Inside a robot's hollow forearm drive, cables run through a fast-turning shaft. Something must keep them off it. Distances count backward from the front end of the reducer's output, along the axis.

- It is carried by the output only, in a 52.3 mm bore from 0 to 18.9, and turns slowly with it.
- From 19 to 192 it passes through rotating parts with a 55 mm bore, at up to 1,875 rpm. It must not touch them.
- Inside, a coil of leads opens to 47.5 mm across. A rubber insert made for a 50 mm bore grips the leads from 0 to 14.
- The leads must be shielded past 192. They begin to turn outward at 201, so the space from there on stays free.
- Allow 20 N sideways from the cables at the rear end.
- Dry, inside a closed housing. Yearly need: 300.

Only 2.5 mm of radius lies between the insert's 50 mm bore and the rotating 55 mm bore, and it has to hold both wall and running gap. A 52 × 1 mm tube leaves 1.5 mm of gap all round.

Drawn stainless tube needs no machining and no coating. It is sawn to 196 mm, and both ends are brushed so that they don't cut the leads. It covers the fast parts and stands 4 mm beyond them, 5 mm short of the space kept for the leads.

The tube stands out 177 mm from its seat. With a second moment of area of about 52,000 mm⁴, 20 N at the end bends it by 20 × 177³ / (3 × 193,000 × 52,000) = 0.004 mm, so stiffness is no concern. Alignment is: the seat has 0.15 mm of play a side over 18.9 mm. The tube is therefore bonded with gap-filling compound while a mandrel holds it central.

The model, in CadQuery:

```python
"""J4 sleeve. Its axis is z: the front end of the reducer's output, the brief's 0, lies at z = -262, and backward is +z."""

import cadquery as cq

J4_FACE = -258
J4_SLEEVE = (52, 50)
J4_SLEEVE_END = -66

sleeve = (
    cq.Workplane("XY", origin=(0, 0, J4_FACE - 4))
    .circle(J4_SLEEVE[0] / 2)
    .circle(J4_SLEEVE[1] / 2)
    .extrude(J4_SLEEVE_END - J4_FACE + 4)
)

result = sleeve
```
